When a tall 18 kg robot stops hard, it can nose forward about its tyres; two of these feet under its front rim catch it, and they also ride over sills. Each mounts on a flat underside 28 mm above the floor, at an M5 thread 12 mm behind the rim's front edge and 130 mm ahead of the tyres' axle. A 10 mm mat must pass beneath, yet the lean must be caught within 6 degrees. One foot may briefly carry the whole weight, 180 N, while sliding at 0.5 m/s on a hard indoor floor that it mustn't scratch. Six are needed a year.

A 6 degree lean lowers the rim by 130 × tan 6° = 13.7 mm at the foot, and the mat needs 10 mm, so the tip belongs between those heights. I make the foot 16 mm tall, which leaves 12 mm. The tip's front edge, 137 mm ahead of the axle, lands first and catches the lean at about 5 degrees.

PA12 slides well and won't mark a floor. Six a year suit sintering, which needs no tool. The body is 22 mm across, which keeps it inside the rim's edge, and it narrows to a 14 mm tip with rounded edges, the same from any side. It doesn't ride over sills, though. One of up to 12 mm passes beneath; a higher one meets a flank 63 degrees steep, and a foot that climbed it would lift the driven tyres off the floor. Such a sill stops the robot. The sprung castors behind the feet allow still less: they rise only 8 mm, and on a higher sill they too lift the tyres off the floor. No shape of foot mends that, so the need to ride over sills stays unmet, and I put the choice to the lead engineer: each sill or mat edge above 8 mm on the robot's way must first get a ramp no steeper than 1:15 on both sides, or the robot must be kept away from it. A 1:12 ramp is too steep for backing: the castors' wheels then swing round to 112 mm ahead of the tyres' axle, and would have to rise 112 / 12 = 9.3 mm. At 1:15 they rise 7.5 mm, and the feet, whose tips reach 137 mm ahead of the axle, keep 12 − 137 / 15 = 2.9 mm of air.

One M5 screw holds it through 9 mm of solid nylon. The 9.4 mm counterbore sinks the 5 mm head 2 mm below the tip, so steel never touches the floor. The ring left at the tip has about 46 mm² of flat, but the robot lands leaning about 5 degrees, so only the ring's rounded front edge bears. Sintered PA12 yields at about 45 MPa: 180 N flattens the edge until some 180 / 45 = 4 mm² carries it. That flattens it by less than 0.1 mm, and the screw's head stays clear of the floor.

The model, in CadQuery:

```python
"""Skid. Catches the robot when it noses forward in an emergency stop. The origin lies on the screw's axis, on the face that meets the rim; z points down to the floor."""

import cadquery as cq

SKID_D, SKID_TIP_D, SKID_H = 22, 14, 16
GRIP = 9
CLEAR = {3: 3.4, 4: 4.5, 5: 5.5, 6: 6.6}

skid = (
    cq.Workplane("XZ")
    .polyline([(0, 0), (SKID_D / 2, 0), (SKID_D / 2, SKID_H / 2), (SKID_TIP_D / 2, SKID_H), (0, SKID_H)])
    .close()
    .revolve(360, (0, 0, 0), (0, 1, 0))
)
skid = skid.edges("%CIRCLE").edges(">>Z[1]").fillet(SKID_D / 2)
skid = skid.edges(">Z").fillet(1.5)
skid = skid.faces(">Z").workplane(origin=(0, 0, SKID_H)).cboreHole(CLEAR[5], 9.4, SKID_H - GRIP)

result = skid
```
